- One on each side of an instrument's tower, it carries a clear splash shield that users hang on and lift off by hand.
- Tower wall: flat, with an M4 thread.
- Shield: 3 mm acrylic weighing 0.3 kg in all, its inner face 6 mm from the wall.
- The shield's slot is 8.3 mm wide. It slides on horizontally, then drops 5 mm into a hook.
- 40 mm above each guide, a like slot 4.4 mm wide hooks over an M4 knob screw. The knob clamps the shield against a 6 mm spacer and keeps it from tipping about the guides.
- The shield must not scratch, rattle far or come off sideways.
- Splashes of dilute chemicals.
- 600 a year.

Only a few newtons act on each guide, so wear on the acrylic matters more than strength. Acetal is smooth, softer than metal and easily turned from rod. Mineral acids attack it even when dilute, so their splashes must be wiped off with water soon.

The guide is a small spool. Its 12 mm foot stands 5.9 mm off the wall and sets the shield's distance. Then comes a groove 8 mm in diameter and 3.3 mm wide: the 8.3 mm slot drops over it, and the 3 mm sheet has 0.3 mm of play. The shield must be of extruded acrylic, which may be 5% thicker and still has 0.15 mm; cast sheet can reach 3.7 mm and would not enter the groove. A 14 mm flange outside is wider than the slot, so the sheet can leave only by the way it came.

A 4.5 mm hole runs through for an M4 screw, countersunk so that the head does not catch a sleeve or the shield. The guide is turned with its groove, parted off and then countersunk.

The model, in CadQuery:

```python
"""Shield guide."""

import cadquery as cq

CLEAR = {1.6: 1.8, 2: 2.4, 3: 3.4, 4: 4.5, 5: 5.5, 6: 6.6}  # ISO 273 clearance holes
SINK = {3: 6.8, 4: 9.1}  # countersinks for ISO 10642 heads
EDGE = 0.3
TOWER_X = 43
SHIELD_R = 52
SHIELD_T = 3
SHIELD_GAP = SHIELD_R - SHIELD_T - TOWER_X

result = (
    cq.Workplane("XY")
    .circle(12 / 2)
    .extrude(SHIELD_GAP - 0.1)
    .faces("<Z").edges().chamfer(EDGE)
    .faces(">Z").workplane()
    .circle(8 / 2)
    .extrude(SHIELD_T + 0.2 + 0.1)
    .faces(">Z").workplane()
    .circle(14 / 2)
    .extrude(3 - 0.2)
    .faces(">Z").edges().chamfer(EDGE)
    .faces(">Z").workplane()
    .cskHole(CLEAR[4], SINK[4], 90)
)
```
